The shaft joins a servo motor to the pinion of a gearbox. Heights run from the pinion's front face toward the motor.

- Pinion: bore 22 mm from 0 to 18.5, key 6 x 6 x 14, held by a washer on its front face and a central M8 screw. Its hub bears on the bearings.
- Two bearings, 35 mm bore, from 18.5 to 46.5, clamped between the hub and this shaft. Together they may be 0.5 mm narrower than nominal, and must still be clamped.
- Seal for a 35 mm shaft, from 50.5 to 57.5.
- Clamp collar, 29 mm bore, from 69 to 89. A 3 mm screw tip in it points inward at 79, ends 12.7 mm from the axis, and must keep the slack collar on.
- Motor shaft: plain, 24 mm, reaching down to 51.
- Torque 46 N m, 92 in an emergency stop; 3,000 rpm, 6,000 at most.
- The motor's shaft must run true with the bearings.

A plain motor shaft leaves friction as the drive, so the upper end is a socket that the collar squeezes. It is 28.97 mm outside with a wall of 2.5 mm, and one saw cut 2 mm wide slits it on both sides. The cut stops above the seal's land, which stays whole. The bore ends 2.5 mm below the motor's shaft.

The shaft is turned from heat-treated 42CrMo4, keyed, drilled and slit. The seal's land is hardened, and then journals and bore are ground in one holding, which keeps the motor's shaft true with the bearings.

A 41 mm shoulder stops the bearings. The 22 mm stub starts 1 mm behind the pinion's front face, twice what the bearings may lack, so the washer always pulls on the pinion. The keyway runs out of the stub's end. The key sees 46 / 0.011 = 4,180 N over 14 x 2.5 mm, 120 MPa.

A 3.4 mm hole in the socket's wall takes the screw tip with play, so the collar can still close.

The model, in CadQuery:

```python
"""Input shaft. Its origin is the stub's end, 1 mm above the pinion's front face, and z runs toward the motor.

The Z_ sizes count from a point 20.5 mm below that face.
"""

import math
import cadquery as cq

SLIP = 0.03  # added to the socket's bore for the motor's shaft, and taken off its outside for the collar
SEAT_FIT = 0.01  # on a k5 journal
EDGE, LEAD_IN, MOUTH = 0.5, 0.8, 0.3
DRILL_POINT = 140
PITCH = {3: 0.5, 5: 0.8, 6: 1, 8: 1.25, 10: 1.5}
CLEARANCE = {3: 3.4, 5: 5.5, 6: 6.6, 8: 9}
BEARING_BORE = 35
BEARING_W = 14
JOURNAL_D = BEARING_BORE + SEAT_FIT
INPUT_SEAL = (35, 52, 7)  # DIN 3760
KEY_W = 6
KEY_L = 14
KEY_IN_SHAFT = 3.5
Z_MOTOR = 129.5
Z_PLUG = 99.5
BEVEL_BORE = 22
BEVEL_TOE = 20.5
Z_BEARING = 39
Z_SHOULDER = Z_BEARING + 2 * BEARING_W
STUB_DRAW = 1  # stub and key can go so far into the hub, twice what the bearings' widths may lack, so the washer always bears on the pinion
Z_STUB = BEVEL_TOE + STUB_DRAW
Z_JOURNAL = Z_BEARING + 1
STUB_THREAD = 19
SHOULDER_D, SHOULDER_T = 41, 2.5
Z_LAND_END, Z_SLIT, SLIT_W, SLIT_SAW_D = 82.5, 84, 2, 80
MOTOR_SHAFT_D, MOTOR_SHAFT_ROOM = 24, 60.5  # 24 F7 for a motor shaft 58 long
SOCKET_D, SOCKET_FOOT_D, Z_SOCKET = 29, 32, 110.5
COLLAR_T = 20
Z_COLLAR = Z_PLUG - COLLAR_T / 2


def point_of(d):
    """The length of a drill's point."""
    return d / 2 / math.tan(math.radians(DRILL_POINT / 2))


def core_of(size):
    return round(size - PITCH[size] + 0.01, 1)


def drilled_for(size, depth):
    return depth + 3 * PITCH[size]


def tapped(size, depth):
    """A hole from z = 0 upward with a chamfered mouth; its core's drill runs on beyond the thread."""
    core, core_depth = core_of(size), drilled_for(size, depth)
    return (
        cq.Workplane("XZ")
        .polyline([
            (0, 0), (size / 2 + MOUTH, 0), (size / 2, MOUTH), (size / 2, depth),
            (core / 2, depth), (core / 2, core_depth), (0, core_depth + point_of(core)),
        ])
        .close()
        .revolve(360, (0, 0, 0), (0, 1, 0))
    )


STUB_D = BEVEL_BORE + SEAT_FIT
Z_SHOULDER_END = Z_SHOULDER + SHOULDER_T
INPUT_OUTSIDE = [  # (radius, z)
    (0, Z_STUB),
    (STUB_D / 2 - LEAD_IN, Z_STUB), (STUB_D / 2, Z_STUB + LEAD_IN), (STUB_D / 2, Z_JOURNAL),
    (JOURNAL_D / 2 - LEAD_IN, Z_JOURNAL), (JOURNAL_D / 2, Z_JOURNAL + LEAD_IN), (JOURNAL_D / 2, Z_SHOULDER),
    (SHOULDER_D / 2 - MOUTH, Z_SHOULDER), (SHOULDER_D / 2, Z_SHOULDER + MOUTH),
    (SHOULDER_D / 2, Z_SHOULDER_END - MOUTH), (SHOULDER_D / 2 - MOUTH, Z_SHOULDER_END),
    (INPUT_SEAL[0] / 2, Z_SHOULDER_END), (INPUT_SEAL[0] / 2, Z_LAND_END - 2),
    (SOCKET_FOOT_D / 2, Z_LAND_END + 1), (SOCKET_FOOT_D / 2, Z_COLLAR),
    ((SOCKET_D - SLIP) / 2, Z_COLLAR), ((SOCKET_D - SLIP) / 2, Z_SOCKET),
    (0, Z_SOCKET),
]
SOCKET_BORE_D, SOCKET_DEPTH = MOTOR_SHAFT_D + SLIP, Z_SOCKET - Z_MOTOR + MOTOR_SHAFT_ROOM
STUB_KEYWAY = (KEY_L / 2, KEY_L + KEY_W)  # middle and length; it runs out of the stub's end

# turned outside, then the motor's socket with both rims chamfered
shaft = (
    cq.Workplane("XZ", origin=(0, 0, -Z_STUB))
    .polyline(INPUT_OUTSIDE)
    .close()
    .revolve(360, (0, 0, 0), (0, 1, 0))
    .faces(">Z")
    .workplane()
    .hole(SOCKET_BORE_D, SOCKET_DEPTH)
    .faces(">Z")
    .edges()
    .chamfer(EDGE)
)

shaft = shaft.cut(tapped(8, STUB_THREAD))

keyway = (
    cq.Workplane("YZ", origin=(BEVEL_BORE / 2 - KEY_IN_SHAFT, 0, STUB_KEYWAY[0]))
    .slot2D(STUB_KEYWAY[1], KEY_W, 90)
    .extrude(KEY_IN_SHAFT + 1)
)
plug_hole = (
    cq.Workplane("YZ", origin=(0, 0, Z_PLUG - Z_STUB))
    .circle(CLEARANCE[3] / 2)
    .extrude(SOCKET_D)
)
slit = (
    cq.Workplane("YZ", origin=(0, 0, Z_SLIT - Z_STUB + SLIT_SAW_D / 2))
    .circle(SLIT_SAW_D / 2)
    .extrude(SLIT_W / 2, both=True)
)

result = shaft.cut(keyway).cut(plug_hole).cut(slit)
```
